We need a rail for each side of a welded steel robot frame, 240 a year. It joins the front and rear posts and carries one end of a cross rail that holds a robot arm.

Take the middle between the posts as datum, y to the rear. The posts' facing sides are at y ±215 and are 20 mm wide, from x 228 to 248 off the body's centre line. Cover panels lie just outside the plane x 248, so nothing may stand beyond it. The cross rail, 20 mm wide and 40 mm high, butts against the inner side at y -95, level with your rail.

At the arm drive's peak torque the cross rail's end pushes up or down with 750 N. The frame is powder-coated after welding, and the bay below it is damp.

A straight member between two posts needs no more than a sawn length of tube: 20 x 40 x 2 mm in S235, 430 mm long, with square ends. Standing on edge, it is as wide as the posts, so its outer side is flush with them. Its 40 mm height gives the cross rail a full face to weld to.

The load acts 120 mm from one post and 310 mm from the other. Taken as simply supported, the rail sees 750 × 120 × 310 / 430 = 65 N m. With a section modulus near 2,090 mm³, rounded corners allowed for, that is 31 MPa, far below the steel's 235 MPa yield. The welded ends lower it further.

Both ends are closed once the rail is welded in. A 5 mm hole in the middle of the underside lets hot air out during welding and in the powder oven, and it faces down, so drips do not collect in it.

CAD program (build123d, mm):

```python
"""Side rail, drawn about its middle: z runs along it to the front, and y points up."""

from collections import namedtuple
from build123d import *

SLOT_TRAVEL = 1  # of a dowel that only clocks a piece, toward the pilot or the pin that centres it
PITCH = {2: 0.4, 2.5: 0.45, 3: 0.5, 4: 0.7, 5: 0.8, 6: 1, 8: 1.25, 10: 1.5}
CLEAR = {2: 2.4, 2.5: 2.9, 3: 3.4, 4: 4.5, 5: 5.5, 6: 6.6, 8: 9, 10: 11}
SUNK_HEAD, SINK = 2.24, 0.06  # ISO 10642: head, and its depth under the face, in thread diameters
DRILL_POINT = 0.18  # length of a 140 degree point, in diameters
Holes = namedtuple("Holes", "kind d depth at through", defaults=[False])  # kind: drill, spot, ream, tap, sunk or slot; each place's z points out of the mouth, and its x along a slot
POST_Y = 235
SECTION = (20, 40, 2, 3)
INNER_Y = POST_Y - SECTION[1] / 2


def half_section(points):
    """The section of a round piece from (diameter, z) or (diameter, z, chamfer)."""
    with BuildSketch(Plane.XZ) as section:
        Polygon(*broken(points), align=None)
    return section.sketch


def broken(points):
    """(radius, z) of a half section's corners, with their chamfers."""
    spots, out = [Vector(p[0] / 2, p[1]) for p in points], []
    for k, point in enumerate(points):
        here = spots[k]
        out += [here + (other - here).normalized() * point[2] for other in (spots[k - 1], spots[(k + 1) % len(spots)])] if len(point) > 2 else [here]
    return [(p.X, p.Y) for p in out]


def tap_drill(d):
    return round((d - PITCH[d]) * 20 + 0.1) / 20


def ream_drill(d):
    return round((d - 0.2) * 20) / 20


def drilled_depth(holes):
    """Depth of a hole's full diameter."""
    return holes.depth + (0 if holes.through else {"tap": 1.6 * PITCH.get(holes.d, 0), "ream": 0.6}.get(holes.kind, 0))


def cutter(holes):
    """The section of what one hole takes out."""
    d, depth, end = holes.d, holes.depth, drilled_depth(holes)
    core = {"tap": lambda: tap_drill(d), "ream": lambda: ream_drill(d), "sunk": lambda: CLEAR[d]}.get(holes.kind, lambda: d)()
    if holes.kind == "sunk":
        mouth = (SUNK_HEAD + 2 * SINK) * d
        return half_section([(0, 0.3), (mouth + 0.6, 0.3), (core, (core - mouth) / 2), (core, -end), (0, -end)])
    if holes.through or holes.kind == "spot":
        return half_section([(0, 0), (d, 0), (d, -end), (0, -end)])
    step = [(d, -depth), (core, -depth)] if core < d else []
    return half_section([(0, 0), (d, 0), *step, (core, -end), (0, -end - DRILL_POINT * core)])


def slot_outline(width):
    with BuildSketch() as slot:
        SlotCenterToCenter(SLOT_TRAVEL, width)
    return slot.sketch


def bore(patterns):
    """Cuts these hole patterns into the part being built."""
    for holes in patterns:
        tool = extrude(slot_outline(holes.d), -holes.depth, mode=Mode.PRIVATE) if holes.kind == "slot" else revolve(cutter(holes), Axis.Z, mode=Mode.PRIVATE)
        with Locations(*holes.at):
            add(tool, mode=Mode.SUBTRACT)


def side_rail_holes():
    return [Holes("drill", 5, SECTION[2], [Pos(0, -SECTION[1] / 2, 0) * Rot(90, 0, 0)], True)]  # vent


length = 2 * INNER_Y
holes = side_rail_holes()

width, height, wall, corner = SECTION
with BuildPart() as tube:
    with BuildSketch():
        RectangleRounded(width, height, corner)
        RectangleRounded(width - 2 * wall, height - 2 * wall, corner - wall, mode=Mode.SUBTRACT)
    extrude(amount=length / 2, both=True)
    bore(holes)

result = tube.part
```
